- Opens the lever of a hand rivet tool after each squeeze, through 34.2°.
- Datum: the axis of a 5 mm pin in the lever, tool locked.
- The pin's supports are 13 mm apart. Free room around the pin: 9 mm radius.
- One reaction face is the floor of a channel in the fixed handle, 13.8 mm ahead of the datum and 41.5 mm below. The channel is 12.4 mm wide, and the contact slides along its floor.
- The other is the inside of the lever's back, 13.8 mm behind and 13.8 mm below. Contact must be midway between two 8 mm studs at 12.5 mm pitch.
- Torque needed with the lever open: 300 N·mm, including friction.
- Greased, damp; 20,000 a year.

A torsion coil on the pin gives a turning force directly and leaves the handles free. It is spring-steel wire of 1.6 mm, with 6.4 turns at 11 mm mean diameter once in the locked tool. That is 12.2 mm long, inside the 13 mm between the supports.

With the legs' bending counted as about 0.6 turn, the rate is 206,000 × 1.6⁴ / (64 × 11 × 7) = 274 N·mm per radian. Coiled to be wound about 70° when open, it gives some 335 N·mm. Closing adds about 40°, since the front leg turns a little too, for about 525 N·mm. The wire then sees about 1,460 MPa including curvature, which is high, so its life must be tested.

One leg reaches down to the handle's channel and the other back to the lever. Both end in a toe bent across the tool, so each rests on a length of wire instead of a cut end. The rear toe fits the 4.5 mm gap between the studs.

The part in CadQuery (millimetres):

```python
"""Opening spring, drawn as it sits in the locked tool, wound about 105° from its free shape.

Free, it has about 6.1 turns at 11.5 mm mean diameter, and its legs stand 105° further apart: coil it to that.
The coil's axis is Z, on the pin's axis; SPRING_PIN is that axis in the tool's side view.
"""

from math import acos, atan2, cos, degrees, radians, sin
import cadquery as cq


def polar(centre, r, angle):
    return cq.Vector(centre) + cq.Vector(r * cos(radians(angle)), r * sin(radians(angle)))


SPRING_PIN = cq.Vector(35.5, -22.5)
SHEET = 2
LEVER_RAKE = 16.5
STORE = cq.Vector(53, -41.7)
STORE_PITCH = 12.5


def on_lever(up, out=0):
    """A place by the lever's straight back: up it from the lower stud, and out from its outer face."""
    return polar(polar(STORE, out, LEVER_RAKE), up, LEVER_RAKE + 90)


SPRING_WIRE = 1.6
SPRING_R = 5.5
SPRING_PITCH = 1.65
SPRING_TURNS = 6
SPRING_BEND = 3.6
SPRING_TOE = 2
SPRING_TIPS = (cq.Vector(21.7 + SPRING_WIRE / 2, -64), on_lever(STORE_PITCH / 2, -SHEET - SPRING_WIRE / 2 - 0.1))


def spring_legs():
    """For each leg, where it leaves the coil (degrees) and its length; and the angle that the coil is wound through."""
    reach = [tip - SPRING_PIN for tip in SPRING_TIPS]
    leaves = [degrees(atan2(r.y, r.x) + side * acos(SPRING_R / r.Length)) % 360 for r, side in zip(reach, (-1, 1))]
    return leaves, [(r.Length**2 - SPRING_R**2) ** 0.5 for r in reach], 360 * SPRING_TURNS + leaves[0] - leaves[1]


leaves, lengths, wound = spring_legs()
half = SPRING_PITCH * wound / 720
coil = cq.Wire.makeHelix(SPRING_PITCH, 2 * half, SPRING_R, center=cq.Vector(0, 0, -half))
spring = (
    cq.Workplane("XZ", origin=(SPRING_R, 0, -half))
    .circle(SPRING_WIRE / 2)
    .sweep(coil, isFrenet=True)
    .rotate((0, 0, 0), (0, 0, 1), leaves[1])
)
for leave, length, side in zip(leaves, lengths, (1, -1)):
    root = polar((0, 0, side * half), SPRING_R, leave)
    along = polar((0, 0), 1, leave + side * 90)
    # The leg's plane stands on the coil's tangent, with the toe towards the coil's middle
    leg = (
        cq.Workplane(cq.Plane(root, along, polar((0, 0), 1, leave)))
        .hLine(length - SPRING_BEND)
        .tangentArcPoint((SPRING_BEND, -SPRING_BEND))
        .vLine(-SPRING_TOE)
    )
    spring = spring.union(cq.Workplane(cq.Plane(root, normal=along)).circle(SPRING_WIRE / 2).sweep(leg))

result = spring
```
